Background: in a 1250 A plug-in contact, copper fingers stand in a circle and are pressed inward by springs around their backs. Four equal springs share the work, 120,000 a year.

Requirements for one spring:
- It lies in round seats of 3.7 mm radius, whose floors are 37 mm from the contact's axis. The next spring is 8 mm away, centre to centre.
- With the fingers 1 mm out from rest, it presses inward with at least 250 N in all. The force should change little as they move.
- During fitting, its circle briefly grows by 9 mm in diameter without lasting stretch.
- It is put on over the finished ring of fingers. Any joint must fit between two pairs of fingers, where about 10.8 mm is free.
- It forms a closed loop round one phase at 50 Hz and mustn't heat up.
- Air inside the contact reaches up to 105 °C.

A ring's inward force is 2π times its tension, so 250 N needs 40 N. For that force to change little, the spring must be long and soft: 153 coils of 1.2 mm wire, 7.2 mm outside, give 0.55 N/mm.

It is wound straight and close on a wire former, 194.7 mm inside the hooks, and stretched to 253.8 mm round the fingers. With 8 N of initial tension that gives 40 N at rest and 44 N with the fingers 1 mm out, or 276 N inward.

The ends are open hooks of 2.5 mm radius, linked between two pairs. Each eye turns through 205° and is tilted 20°, so that one passes through the other, and the pull keeps them linked.

A circle 9 mm larger raises the pull to 56 N. The hooks then see about 1040 MPa, 0.65 of the wire's 1600 MPa. Hard-drawn 316 has that strength and stays non-magnetic.

CAD program (build123d, mm):

```python
"""Garter spring. Extension spring as it sits: stretched into a circle, its hooks linked on +x."""

from math import cos, radians, sin
from build123d import *

OUTSIDE_D = 88  # the stretched spring bears in its seats, and is drawn 0.2 into their floors
WIRE_D = 1.2
COIL_D = 7.2
COILS = 153
COIL_R = (COIL_D - WIRE_D) / 2
GARTER_R = (OUTSIDE_D - COIL_D) / 2
JOINT_COILS = 7  # the linked hooks take the room of so many coils
COIL_STEP = 360 / (COILS + JOINT_COILS)
JOINT_ANGLE = JOINT_COILS * COIL_STEP
HOOK_FOOT = (1.2, 1.4, 2.1)  # out, along and up from the end coil's centre
HOOK_CENTRE = (0.4, 4)  # of the eye, out and along from there
HOOK_R = 2.5
HOOK_ANGLE = 205  # the open mouth passes the other hook's wire, and the pull keeps them linked
HOOK_TILT = 20  # the eyes lie nearly flat, one through the other


def outward(angle, radius=1, z=0):
    return radius * cos(radians(angle)), radius * sin(radians(angle)), z


def spring_line():
    """Centre line of a spring's wire from tip to tip: hook, coils, hook."""
    end = Plane(outward(-JOINT_ANGLE / 2, GARTER_R), outward(-JOINT_ANGLE / 2), (0, 0, 1))
    eye = Plane(end.location * Pos(*HOOK_CENTRE) * Rot(Y=-HOOK_TILT))
    with BuildLine() as hook:
        curl = TangentArc(end.from_local_coords((-COIL_R, 0)), end.from_local_coords(HOOK_FOOT), tangent=(0, 0, 1))
        rise = TangentArc(curl @ 1, eye.from_local_coords((HOOK_R, 0)), tangent=curl % 1)
        TangentArc(rise @ 1, eye.from_local_coords(outward(HOOK_ANGLE, HOOK_R)), tangent=rise % 1)
    # Each coil arches from the garter's inner side to its outer side, and comes back underneath
    sides = [outward((JOINT_ANGLE + k * COIL_STEP) / 2, GARTER_R - (-1) ** k * COIL_R) for k in range(2 * COILS + 1)]
    coils = [Edge.make_tangent_arc(sides[k], (0, 0, (-1) ** k), sides[k + 1]) for k in range(2 * COILS)]
    return Wire([*hook.line.rotate(Axis.X, 180).edges(), *coils, *hook.edges()])


path = spring_line()
with BuildPart() as spring:
    with BuildSketch(Plane(path @ 0, z_dir=path % 0)):
        Circle(WIRE_D / 2)
    sweep(path=path, clean=False)

result = spring.part
```
